Sixty-four of these sheets and one end sheet make the 33 mm magnetic stack of a two-phase stepper motor, 6.4 million sheets a year. The stack is also the motor's outer wall, within a 56 mm square.

All positions are from the shaft's axis. Inside turns a rotor with 50 teeth, ground to 31.86 mm, with 0.07 mm of air all round. Eight poles are needed, 45 degrees apart, the first on +x. Each gets about 1 mm of insulation and 23 turns of 0.7 mm wire, laid by a needle that needs a 2 mm way into the slot. Four M3 screws pass through, 47 x 31 mm apart. Mounting bolts stand on a 47.14 mm square outside the wall and need 7.5 mm clear round each.

The field changes up to 1,000 times a second. The sheets must stay together as a stack before the screws go in, and the bore is honed afterwards.

With the field changing at 1 kHz, thin insulated sheet keeps eddy losses down. I use 0.5 mm M400-50A, and millions of sheets a year call for a stamping die.

Each pole is 4.5 mm wide and ends in six teeth about 0.70 mm wide. They stand 7 degrees apart against the rotor's 7.2, so they never all line up at once, which softens the detent. The gaps between them are 1.25 mm wide and, once the bore is honed, 0.9 mm deep. The shoes leave 2.1 mm for the needle.

A pole's flux splits two ways, so the yoke needs about 2.25 mm; it has 3.4 mm at the flat sides. The corners are scalloped from 19.7 mm off the centre lines, which clears the bolts. The screw holes are 3.4 mm.

Eight half-sheared pegs, 1.5 mm across and 0.25 mm high, lock each sheet into the next. They stand on the pole axes at a radius of 22.5 mm, 2.1 mm short of the yoke.

The bore is punched at 31.95 mm, and the hone brings it to 32 mm. A bore punched at 32 mm would leave the hone nothing to take: 0.025 mm off each side would open the air gap from 0.07 to 0.095 mm.

The part in CadQuery (millimetres):

```python
"""Stator lamination."""

import math
import cadquery as cq

SIDE = 56
SCALLOP_AT, SCALLOP_R = 19.7, 4  # room for the mounting bolts and their key
LOBE_CHAMFER, LOBE_R = 2.4, 1
TIE_X, TIE_Y = 47, 31
TIE_CLEAR_D = 3.4
SHEET_T = 0.5
LOCK_D, LOCK_H = 1.5, 0.25  # half-sheared peg that locks a sheet to the next
POLES, POLE_W = 8, 4.5
POLE_STEP = 360 / POLES
BORE_D, PUNCHED_BORE_D = 32, 31.95  # as honed in the stack, and as the die leaves it
SLOT_FOOT, SLOT_BACK, SLOT_OPENING, SLOT_R = 17.85, 24.6, 2.1, 0.5  # from the axis to the shoes' backs and to the yoke
POLE_TEETH, POLE_TOOTH_STEP, POLE_GAP_W, POLE_GAP_DEPTH = 6, 7, 1.25, 0.9
STATOR_LOCK_R = 22.5


def polar(radius, degrees):
    return radius * math.cos(math.radians(degrees)), radius * math.sin(math.radians(degrees))


def body_outline():
    """The scalloped square of the stack's outside."""

    def reach(edge):
        center = edge.Center()
        return max(abs(center.x), abs(center.y))

    return (
        cq.Workplane()
        .rect(SIDE, 2 * SCALLOP_AT)
        .extrude(SHEET_T)
        .union(cq.Workplane().rect(2 * SCALLOP_AT, SIDE).extrude(SHEET_T))
        .edges("|Z")
        .filter(lambda e: reach(e) < SCALLOP_AT + 0.01)
        .fillet(SCALLOP_R)
        .edges("|Z")
        .filter(lambda e: reach(e) > SIDE / 2 - 0.01)
        .chamfer(LOBE_CHAMFER)
        .edges("|Z")
        .filter(lambda e: reach(e) > SIDE / 2 - LOBE_CHAMFER - 0.01)
        .fillet(LOBE_R)
    )


def slot_corners():
    """The five corners of a winding slot that lies along +x, between two poles."""
    cos, sin = polar(1, POLE_STEP / 2)
    side = POLE_W / 2
    half = [
        (SLOT_FOOT, (SLOT_FOOT * sin - side) / cos),
        (SLOT_BACK * cos + side * sin, SLOT_BACK * sin - side * cos),
    ]
    return [*((x, -y) for x, y in half), (SLOT_BACK / cos, 0), *reversed(half)]


def pole_gap_angles():
    return [k * POLE_STEP + (n - (POLE_TEETH - 2) / 2) * POLE_TOOTH_STEP for k in range(POLES) for n in range(POLE_TEETH - 1)]


def interlocked(sheet, lock_r, locks):
    """A sheet with half-sheared pegs on top and their pits below."""
    lock = cq.Workplane().polarArray(lock_r, 0, 360, locks).circle(LOCK_D / 2).extrude(LOCK_H)
    return sheet.cut(lock).union(lock.translate((0, 0, SHEET_T)))


def stator_sheet():
    slot = (
        cq.Workplane()
        .polyline(slot_corners())
        .close()
        .extrude(SHEET_T)
        .edges("|Z")
        .fillet(SLOT_R)
        .union(cq.Workplane().center(SLOT_FOOT - 1, 0).rect(4, SLOT_OPENING).extrude(SHEET_T))
    )
    bore = cq.Workplane().circle(PUNCHED_BORE_D / 2).extrude(SHEET_T)
    pole_gaps = (
        cq.Workplane()
        .pushPoints(
            [
                cq.Location((0, 0, 0), (0, 0, 1), angle) * cq.Location((BORE_D / 2, 0, 0))
                for angle in pole_gap_angles()
            ]
        )
        .slot2D(2 * POLE_GAP_DEPTH, POLE_GAP_W)
        .extrude(SHEET_T)
    )
    ties = cq.Workplane().rarray(TIE_X, TIE_Y, 2, 2).circle(TIE_CLEAR_D / 2).extrude(SHEET_T)

    sheet = body_outline().cut(bore)
    for k in range(POLES):
        sheet = sheet.cut(slot.rotate((0, 0, 0), (0, 0, 1), (k + 0.5) * POLE_STEP))
    return sheet.cut(pole_gaps).cut(ties)


result = interlocked(stator_sheet(), STATOR_LOCK_R, POLES)
```
